Behind a robot's shoulder lie cable couplers that a fitter must reach, and this part closes that opening. The shoulder is an upright Ø244 mm drum, domed 119 mm above its centre, with a level Ø232 mm barrel in front. The dome meets the drum's side 84 mm above the centre, in an edge rounded to R22 mm, and an R14 mm fillet blends drum and barrel. A 45° plane through the centre cuts away the crown and back. In that plane, measured from the centre and positive up the slope, M4 threads lie at (±62, −134), (±112, −24) and (±62, 122) mm. The seal is foam 1.5 mm thick, to be squeezed to 1 mm. A 24 mm wide light strip must show from the crown down the back to 8 mm above the centre. Expect splashes, knocks from passers-by, and 400 a year.

The cover continues a doubly curved body, so it is moulded, in ABS with a 3 mm wall, and painted to match the casting. At 400 a year the tool should stay simple. The drum's flanks would overhang the slanted rim, so they are eased back to 1° of draft and the mould opens without slides.

Six screws pull the rim down. Round each, a Ø7.5 collar 1 mm high lands on the casting. That fixes the foam's squeeze at a third, as long as the plastic isn't crushed, so the screws are tightened to 0.3 N·m only. That pulls with about 0.3 / (0.2 × 0.004) = 375 N, or 17 MPa under a Ø7 head; ABS yields at about 40 MPa, and an M4's usual 3 N·m would bring ten times the load. The heads sink into Ø8.5 pockets and bear on 4 mm of plastic above the rim. Bosses round the pockets run up to the outer wall.

The light strip gets a round-ended window 24 mm wide, drafted the way the mould opens.

CAD program (CadQuery, mm):

```python
"""Shoulder cover. Its origin is the shoulder's centre, z = 0 the casting's slanted rim, y points up the slope and z outward.
The shoulder's body, from which it is cut, is modelled upside down: there z points down and y backward."""

import math
import cadquery as cq

J2_SEAT = 140
DRUM_R, DRUM_TOP, DRUM_EDGE, DRUM_ROUND, DRUM_SKIRT = 122, 119, 84, 22, 193
BARREL_R, BARREL_BLEND = 116, 14
COVER_WALL, MOULD_DRAFT, RIM_EASE, FLANK_DRAFT = 3, 0.6, 0.3, 1
GASKET = 1
COVER_STOP = 7.5
COVER_SEAT = 4
COVER_BOSS = 14
COVER_POCKET = 8.5
LIGHT_WIDE, LIGHT_END, LIGHT_OVER = 24, -8, 60  # the strip ends 8 above the shoulder's centre; its window is drafted from so far over the rim
CLEAR = {4: 4.5}
SLOPE = 45  # from the drum's axis
SCREWS = [(side * u, v) for u, v in ((62, -134), (112, -24), (62, 122)) for side in (1, -1)]  # mirrored about the middle


def turned(*outline):
    """A solid of revolution from (diameter, z) corners."""
    return cq.Workplane("XZ").polyline([(d / 2, z) for d, z in outline]).close().revolve(360, (0, 0), (0, 1))


def flared(d, length):
    """A size on a drafted wall, so far along the mould's pull."""
    return d + 2 * length * math.tan(math.radians(MOULD_DRAFT))


def drum(wall=0):
    """The shoulder's upright body, with its shallow dome."""
    r, top, corner = DRUM_R - wall, wall - DRUM_TOP, DRUM_ROUND - wall
    rise = DRUM_TOP - DRUM_EDGE
    dome_r = (r**2 + rise**2) / (2 * rise)
    angle = math.asin((r - corner) / (dome_r - corner))  # where the dome meets its rounded edge

    def on_dome(a):
        return dome_r * math.sin(a), top + dome_r * (1 - math.cos(a))

    return (
        cq.Workplane("YZ")
        .moveTo(0, top)
        .threePointArc(on_dome(angle / 2), on_dome(angle))
        .tangentArcPoint((r, top + dome_r - (dome_r - corner) * math.cos(angle)), relative=False)
        .lineTo(r, DRUM_SKIRT)
        .lineTo(0, DRUM_SKIRT)
        .close()
        .revolve(360, (0, 0), (0, 1))
    )


def skin(wall=0):
    """The shoulder's outer body, or the room inside a wall: the drum, with its barrel blended in."""
    barrel = (
        cq.Workplane(cq.Plane(origin=(0, 0, 0), xDir=(0, 0, -1), normal=(0, -1, 0)))
        .circle(BARREL_R - wall)
        .extrude(J2_SEAT)
    )
    return drum(wall).union(barrel).edges("not(%LINE or %CIRCLE)").fillet(BARREL_BLEND + wall)


def light_slot():
    """The window of the status light, in the cover's frame: from the crown down the shoulder's back."""
    slope = math.radians(SLOPE)
    crown = DRUM_TOP * math.cos(slope)
    end = -DRUM_R * math.sin(slope) - LIGHT_END * math.cos(slope)
    return (
        cq.Workplane("XY", origin=(0, (crown + end) / 2, LIGHT_OVER))
        .slot2D(crown - end, LIGHT_WIDE, 90)
        .extrude(DRUM_R, taper=-MOULD_DRAFT)
    )


def dome(wall=0):
    """The skin above the slanted rim, in the cover's frame."""
    low = GASKET - wall / 2
    above = cq.Workplane("XY", origin=(0, 0, low)).rect(4 * DRUM_R, 4 * DRUM_R).extrude(2 * DRUM_R)
    cap = skin(wall).rotate((0, 0, 0), (1, 0, 0), 90 + SLOPE).intersect(above)

    # the drum's flanks overhang the rim, and are eased back to FLANK_DRAFT
    rim = cap.faces("<Z").val().outerWire().translate(cq.Vector(0, 0, -low))

    def eased(z):
        factor = 1 - (RIM_EASE + z * math.tan(math.radians(FLANK_DRAFT))) / DRUM_R
        return rim.scale(factor).translate(cq.Vector(0, 0, low + z))

    return cap.intersect(cq.Workplane(obj=cq.Solid.makeLoft([eased(0), eased(2 * DRUM_R)], True)))


def cover_room():
    boss = turned((0, -2), (COVER_BOSS - 1, -2), (flared(COVER_BOSS - 1, 92), 90), (0, 90))
    hollow = dome(COVER_WALL)
    for u, v in SCREWS:
        inward = math.degrees(math.atan2(v, u)) + 180
        hollow = hollow.cut(boss.rotate((0, 0, 0), (0, 0, 1), inward).translate((u, v, 0)))
    return hollow


def make_cover():
    seat = GASKET + COVER_SEAT
    pocket = turned((0, 0), (CLEAR[4], 0), (CLEAR[4], seat), (COVER_POCKET, seat), (flared(COVER_POCKET, 100), seat + 100), (0, seat + 100))
    stops = cq.Workplane("XY").pushPoints(SCREWS).circle(COVER_STOP / 2).extrude(GASKET)
    cover = dome().cut(cover_room()).union(stops)
    for u, v in SCREWS:
        cover = cover.cut(pocket.translate((u, v, 0)))
    return cover.cut(light_slot())


result = make_cover()
```
